- Lower half of a fixed wing that steadies an underwater vehicle. The upper half meets it on the plane z = 0.
- Datum: x from the vehicle's nose, y from its centre plane.
- Hull: round, its side at about y 470 where the wing starts. The wing must not touch it.
- Two round spars, 25 mm across, come out of the hull along y at x −1,480 and −1,630, centred on z = 0. They end near y 594 and 580.
- Load: about 170 N at 3 knots, up or down.
- Nothing may pass y = 950.
- The same piece, turned over, serves the other side. Ten a year.
- It should add little weight under water.

Under water a solid piece of ASA weighs almost nothing, at about 1.07 against 1.025 for the sea. So I leave out skins and core and mill the half from solid. Splitting the wing on its middle plane gives a flat face to clamp and to glue.

The section is a symmetric foil, so one piece serves both sides of the vehicle. At y 420 its full thickness would be 56 mm, and it tapers to 35 mm at y 845. The raked tip ends near y 838. The root follows the hull with a 2 mm gap.

Two half-round grooves, for a 25.2 mm bore, take the spars, and the halves are glued round them. Each spar reaches some 120 mm into the wing, plenty for 170 N. Over the aft spar's end about 4 mm of plastic is left, the thinnest cover over either spar.

CAD program (build123d, mm):

```python
"""Wing half B. The port wing's lower half. The starboard wing is the port one turned over."""

import math
from bisect import bisect
from collections import namedtuple
from functools import cache
from build123d import *

HULL_PROFILE = [(14, 8), (15, 255), (275, 325), (795, 715), (1365, 480), (2115, 440), (2585, 385), (2845, 130), (2845, 8)]  # Bezier poles: station, radius
NOSE_Z, HULL_TILT = -34, 1  # the hull's axis rises toward the tail
WALL = 12
LINER = WALL + 0.3  # where the frame meets the fairings
PLATE = 20
RAIL_Z = 20
RAIL_TOP = RAIL_Z + PLATE
BULKHEAD_XS = [-775, -1120, -1570, -2020]
EYE_X = BULKHEAD_XS[2]
SOCKET_L = 64
TUBE_D = 25
ARM_D = 30
SOCKETS = {TUBE_D: (60, 40, 21), ARM_D: (70, 45, 25)}  # by the bar that a block takes: width, height, half the pitch of its screws
WING_SECTIONS = [(420, -1218, -1782, 56), (845, -1513, -1778, 35)]  # y, leading edge, trailing edge, thickness
WING_TIP, WING_GAP, SPAR_XS, SPAR_L = ((-1508, 838), (-1778, 792)), 2, (-1480, -1630), 210
Y = Vector(0, 1, 0)
Z = Vector(0, 0, 1)


def sin(a):
    return math.sin(math.radians(a))


def cos(a):
    return math.cos(math.radians(a))


def tan(a):
    return math.tan(math.radians(a))


def frame(at, z, x=None):
    return Plane(origin=at, x_dir=x, z_dir=z).location


def steps(a, b, n):
    return [a + (b - a) * k / n for k in range(n + 1)]


@cache
def meridian(inset):
    """Station and radius along the hull's profile, inset from the outside."""
    rows = []
    for t in steps(0, 1, 1600):
        poles = [complex(*p) for p in HULL_PROFILE]
        while len(poles) > 2:
            poles = [a + (b - a) * t for a, b in zip(poles, poles[1:])]
        a, b = poles
        p = a + (b - a) * t - 1j * inset * (b - a) / abs(b - a)
        rows.append((p.real, p.imag))
    return rows


def section(x, z, inset=0):
    """The hull's radius at x, z, its slope, and the height of z over the hull's axis."""
    station, over = -x * cos(HULL_TILT) + (z - NOSE_Z) * sin(HULL_TILT), x * sin(HULL_TILT) + (z - NOSE_Z) * cos(HULL_TILT)
    rows = meridian(inset)
    k = min(max(bisect(rows, (station,)), 1), len(rows) - 1)
    (s0, r0), (s1, r1) = rows[k - 1], rows[k]
    slope = (r1 - r0) / (s1 - s0)
    return max(r0 + slope * (station - s0), 0), slope, over


def breadth(x, z, inset=0):
    r, _, over = section(x, z, inset)
    return math.sqrt(max(r * r - over * over, 0))


def waterline(x0, x1, z, inset, n=12):
    return [(x, breadth(x, z, inset)) for x in steps(x0, x1, n)]


def outline(corners):
    """A face through corners (u, v), (u, v, radius) or (u, v, -chamfer)."""
    points, edges, ends = [Vector(*c[:2]) for c in corners], [], []
    for k, (c, p) in enumerate(zip(corners, points)):
        size = c[2] if len(c) > 2 else 0
        back, on = (points[k - 1] - p).normalized(), (points[(k + 1) % len(points)] - p).normalized()
        half = back.get_angle(on) / 2
        reach = size / tan(half) if size > 0 else -size
        a, b = p + back * reach, p + on * reach
        bend = [Edge.make_three_point_arc(a, p + (back + on).normalized() * size * (1 / sin(half) - 1), b)] if size > 0 else [Edge.make_line(a, b)] if size else []
        ends.append((a, b, bend))
    for (_, b, bend), (a, _, _) in zip(ends, ends[1:] + ends[:1]):
        edges += bend + ([Edge.make_line(b, a)] if (a - b).length > 1e-4 else [])
    face = Face(Wire(edges))
    return face if face.normal_at().Z > 0 else -face


def turned(corners):
    """The half section (radius, z) of a turned piece, ready to revolve about z."""
    return Plane.XZ * outline(corners)


def foil(nose, tail, thick, edge=1.2):
    """Upper side of a symmetric four-digit foil, from its nose to its blunt tail."""
    rows = [1 - cos(a) for a in steps(0, 90, 14)]
    return [(nose + (tail - nose) * u, 5 * thick * (0.2969 * u**0.5 - 0.126 * u - 0.3516 * u**2 + 0.2843 * u**3 - 0.1036 * u**4) + edge * u) for u in rows]


def foil_face(nose, tail, thick):
    top = foil(nose, tail, thick)
    curve = Edge.make_spline([Vector(u, v) for u, v in [(u, -v) for u, v in top[:0:-1]] + top], parameters=steps(0, 1, 2 * len(top) - 2))
    return Face(Wire([curve, Edge.make_line(curve @ 1, curve @ 0)]))


Drill = namedtuple("Drill", "at along d depth tap tap_depth sink ream pitch", defaults=(0, 0, 0, 0, 0))


def plain(at, along, d, depth):
    return Drill(Vector(at), Vector(along), d, depth)


def drill(holes):
    """Cuts these holes, with their drill points and countersinks, into the piece that is being built."""
    bores, sinks = [], []
    for h in holes:
        r, mouth = (h.ream or h.d) / 2, frame(h.at - h.along, h.along)
        thread = [(h.tap / 2, 0), (h.tap / 2, h.tap_depth + 1), (r, h.tap_depth + 1)] if h.tap else [(r, 0)]
        bores.append(mouth * Solid.revolve(turned([(0, 0), *thread, (r, h.depth + 1), (0, h.depth + 1 + r / tan(59))]), 360, Axis.Z))
        sinks += [mouth * Solid.make_cone(h.sink / 2 + 1, 1, h.sink / 2).transform_geometry(Matrix())] if h.sink else []
    for tools in filter(None, (bores, sinks)):
        add(tools, mode=Mode.SUBTRACT, clean=False)


def spar_socket(x, side):
    """A socket block's place: x along its bore, origin at the outer mouth."""
    return frame((x, side * (breadth(x - SOCKETS[TUBE_D][0] / 2, RAIL_TOP, LINER) - 6), 0), Z, side * Y)


def axis_height(x):
    return NOSE_Z - x * tan(HULL_TILT)


def foil_loft(sections, plane):
    return Solid.make_loft([plane(span) * foil_face(*sizes).outer_wire() for span, *sizes in sections], ruled=True)


def wing_plan():
    """The port wing seen from above: its root follows the hull, and its tip is raked."""
    (x0, y0), (x1, y1) = WING_TIP
    root = Edge.make_spline([Vector(x, y) for x, y in waterline(-1200, -1800, axis_height(EYE_X), -WING_GAP, 6)])
    tips = [Vector(x, y0 + (y1 - y0) * (x - x0) / (x1 - x0)) for x in (-1800, x0 + 30)]
    ends = [root @ 1, *tips, Vector((root @ 0).X, tips[1].Y), root @ 0]
    return Face(Wire([root, *map(Edge.make_line, ends, ends[1:])]))


def spar_end(x):
    return spar_socket(x, 1).position.Y - SOCKET_L + SPAR_L


def wing_holes():
    return [plain((x, WING_SECTIONS[0][0], 0), Y, TUBE_D + 0.2, spar_end(x) - WING_SECTIONS[0][0] + 1) for x in SPAR_XS]


def wing_foil():
    return foil_loft(WING_SECTIONS, lambda y: Plane.XZ.offset(-y))


with BuildPart() as half:
    add(wing_foil())
    extrude(wing_plan(), amount=50, dir=-Z, mode=Mode.INTERSECT)
    drill(wing_holes())

result = half.part
```
